The upper jaw of a drone remote's phone clamp, with the stem that it slides on. Datum: y = 0 at the upper end of the carrier that guides it, z = 0 at the phone's back, forward positive.

- Carrier: channel 23.8 mm wide, floor at z -12.2, reaching down to y -73.5. Hooks leave a 19.4 mm gap, with undersides at z -10.6, at y -43 to -24 and -20 to -2. The channel closes at y -2.
- Travel in the carrier: 42.5 mm, stopped at both ends. The carrier itself slides another 42.5 mm out of the remote; fixed places are given with it fully in.
- In front of the stem, fixed ribs at z -6.1, at y -12.5 to -11.5 and -1.4 to -0.4. Fully open, the stem's foot stands at y 11.5, clear of them, and must find its way back behind them.
- Tension spring: 3.8 mm coil along z -9.9, its loop at y -4, pulling down with up to 8 N.
- Phone: up to 10 mm thick. Two rubber pads, 8 x 9 x 1.5 mm, press on it at x ±19.
- Closed, it lies in a notch 53.2 mm wide, its floor at y 0 and its lower corners bevelled 3.1 mm across by 2.2 mm up, and clears fixed lips at z 10.2 to 11.3, up to y 3.6.
- 200,000 a year.

Jaw and stem are one ABS moulding, so the clamp force crosses no joint. The stem is an 18.8 mm wide channel with 1.4 mm walls, turned over the spring, whose loop hangs on a moulded post.

Two flanges at its foot, 23.6 mm across and 29 mm long, run under the hooks as the jaw opens. Their upper ends meet the channel's end after 42.5 mm; closed, the jaw sits on the carrier.

The phone presses 15 mm in front of the spring, so 8 N bends the stem with 120 N mm. Its section modulus is about 23 mm³, which gives 5 MPa. Each jaw pad carries 4 N at 5.1 mm on a web about 1.3 mm thick and 10.5 mm wide: some 7 MPa.

The jaw is 52.8 mm wide to drop into the notch. Its front lip starts at z 11.6, clear of phone and fixed lips. Two side slides in the mould form the space under the jaw, and it widens outward to release them.

CAD program (build123d, mm):

```python
"""Phone holder. Its y = 80 is the brief's y = 0; z is the brief's."""

import math
from build123d import *

DRAFT = 1.0  # degrees; only a default, which no face of this part uses
RIB_DRAFT = 0.6  # degrees, on every drafted face of this part
PLAY = 0.1  # between moulded pieces that lie against each other
SEAM_W = 0.4
SEAM_DEEP = 0.2
CASE_WALL = 1.5
NOTCH_Y = 80
NOTCH_CORNER = (3.1, 2.2)
BAR_TOP, PAD_X, PAD_TOP = 83, (14, 26.3), 85.4
HOLDER_WALL = 1.4
HOLDER_FOOT = 6.5
STAGE_TRAVEL = 42.5
STEM_HALF, STEM_Z, STEM_TOP, SLIDE_HALF = 9.4, -12.1, -6.2, 13.3
HOOKS = [(37, 56), (60, 78)]  # y of the carrier's hooks over the stem's flanges
JAW_Y, LIP_Z, LIP_T = 83.8, 11.6, 1.8
PULL_POSTS = (4.2, 76)
PULL_POST_D = 2.5


def slant(height, angle=DRAFT):
    return abs(height) * math.tan(math.radians(angle))


def both_sides(x, y):
    return [(x, y), (-x, y)]


def post(at, d, tip, root, draft=RIB_DRAFT):
    """A drafted boss or core pin along z, d across at its tip."""
    plane = Plane((at[0], at[1], root), z_dir=(0, 0, 1 if tip > root else -1))
    return Solid.make_cone(d / 2 + slant(tip - root, draft), d / 2, abs(tip - root), plane)


def rib(xs, ys, tip, root, draft=RIB_DRAFT):
    """A drafted rib or pocket along z, over xs and ys at its tip."""
    (x0, x1), (y0, y1) = sorted(xs), sorted(ys)
    ring = lambda z, g: Wire.make_polygon([(x0 - g, y0 - g, z), (x1 + g, y0 - g, z), (x1 + g, y1 + g, z), (x0 - g, y1 + g, z)])
    return Solid.make_loft([ring(root, slant(tip - root, draft)), ring(tip, 0)], ruled=True)


def across(points, xs):
    """A side outline of (y, z) corners, drawn out along x."""
    return Solid.extrude(Face(Wire.make_polygon([(xs[0], y, z) for y, z in points])), (xs[1] - xs[0], 0, 0))


def mirrored(half):
    return [*half, *[(-x, y, *more) for x, y, *more in half[::-1]]]


def phone_channel(reach=PAD_X[1] + 1):
    """Under the holder's right jaw, between its back and its lip; it widens outward."""
    section = lambda x, g: Wire.make_polygon([(x, y, z) for y, z in ((NOTCH_Y - 0.5 - g, -g), (JAW_Y + g, -g), (JAW_Y + g, LIP_Z + g), (NOTCH_Y - 0.5 - g, LIP_Z + g))])
    return Solid.make_loft([section(0, 0), section(reach, slant(reach, RIB_DRAFT))], ruled=True)


low, depth = NOTCH_Y + 0.05, LIP_Z + LIP_T - STEM_Z
(a, b), (run, rise) = PAD_X, NOTCH_CORNER
flange, end, top = SLIDE_HALF - HOLDER_WALL - PLAY, HOOKS[-1][1] - STAGE_TRAVEL, STEM_Z + HOLDER_WALL
with BuildPart() as holder:
    with BuildSketch(Plane.XY.offset(STEM_Z)):
        Polygon(*mirrored([(b - run + PLAY, low), (b + PLAY, low + rise), (b - 1.2, PAD_TOP), (a + 0.6, PAD_TOP), (a, BAR_TOP)]), align=None)
    extrude(amount=depth, taper=RIB_DRAFT)
    add([phone_channel(), phone_channel().mirror(Plane.YZ)], mode=Mode.SUBTRACT)
    add([rib((side * (a + 1.8), side * (b - run - 0.2)), (low + 1.6, PAD_TOP - 1.6), -CASE_WALL, STEM_Z - 1) for side in (1, -1)], mode=Mode.SUBTRACT)  # cored from behind
    with Locations((0, (low + BAR_TOP) / 2, STEM_Z + depth)):
        Box(13.4, 0.8, 1.2, mode=Mode.SUBTRACT)  # nail groove
        with Locations(*both_sides(SLIDE_HALF, 0)):
            Box(SEAM_W, PAD_TOP - low, 2 * SEAM_DEEP, mode=Mode.SUBTRACT)
    # The stem: a channel over the spring, with two flanges at its foot
    add(rib((-STEM_HALF, STEM_HALF), (HOLDER_FOOT, low + 0.6), STEM_TOP, STEM_Z))
    add(across([(HOLDER_FOOT, STEM_Z), (end, STEM_Z), (end, top - 0.4), (end - 1.2, top), (HOLDER_FOOT, top)], (-flange, flange)))
    add(across([(HOLDER_FOOT - 2.5, STEM_TOP - 1.4), (HOLDER_FOOT + 2.5, STEM_TOP), (HOLDER_FOOT - 2.5, STEM_TOP)], (-flange, flange)), mode=Mode.SUBTRACT)  # leads the foot back behind the fixed ribs
    add(rib((HOLDER_WALL - STEM_HALF, STEM_HALF - HOLDER_WALL), (0, low + 0.6), STEM_TOP - HOLDER_WALL, STEM_Z - 1), mode=Mode.SUBTRACT)
    add(post((0, PULL_POSTS[1]), PULL_POST_D, STEM_Z, STEM_TOP - 1))

result = holder.part
```
